We need a cover for the underside of a robot's cast base, to keep dust and splashed water away from the cables inside. The base stands on four feet on a concrete floor.

Take the base's vertical axis as datum. The opening is 350 mm across. Round it runs a flat face, 6 mm above the floor, with six M5 threads on a 376 mm circle, the first straight ahead and the rest at 60° steps. The inner corners of the feet come to within 207 mm of the axis. Nothing may touch the floor, and M5 button heads are 2.8 mm high. The cover carries no load. It comes off only when the harness is changed. Liquid gasket is available on the line. 300 a year.

The cover only has to close a hole, so it is a flat disc, laser-cut from mild steel and powder-coated.

Height settles the thickness. Of the 6 mm under the face, a button head takes 2.8 mm. A 2 mm sheet leaves about 1.2 mm above the floor, while a 4 mm sheet would put the heads on the concrete.

The disc is 396 mm across. It overlaps the opening by 23 mm all round, which gives liquid gasket a broad face, and it stays about 9 mm clear of the feet's corners. Six 5.5 mm holes on the 376 mm circle match the threads and leave about 7 mm of metal to the rim. The disc has no flange or bead, because it carries nothing and the base's face keeps it flat.

The model, in CadQuery:

```python
"""Floor cover."""

import cadquery as cq

CLEAR = {3: 3.4, 4: 4.5, 5: 5.5, 6: 6.6, 8: 9, 10: 11, 12: 13.5, 16: 17.5}
FLOOR_COVER_D = 396
COVER_T = 2

result = (
    cq.Workplane("XY")
    .circle(FLOOR_COVER_D / 2)
    .extrude(COVER_T)
    .faces(">Z")
    .workplane(origin=(0, 0, COVER_T))
    .polarArray(376 / 2, 0, 360, 6)
    .hole(CLEAR[5])
)
```
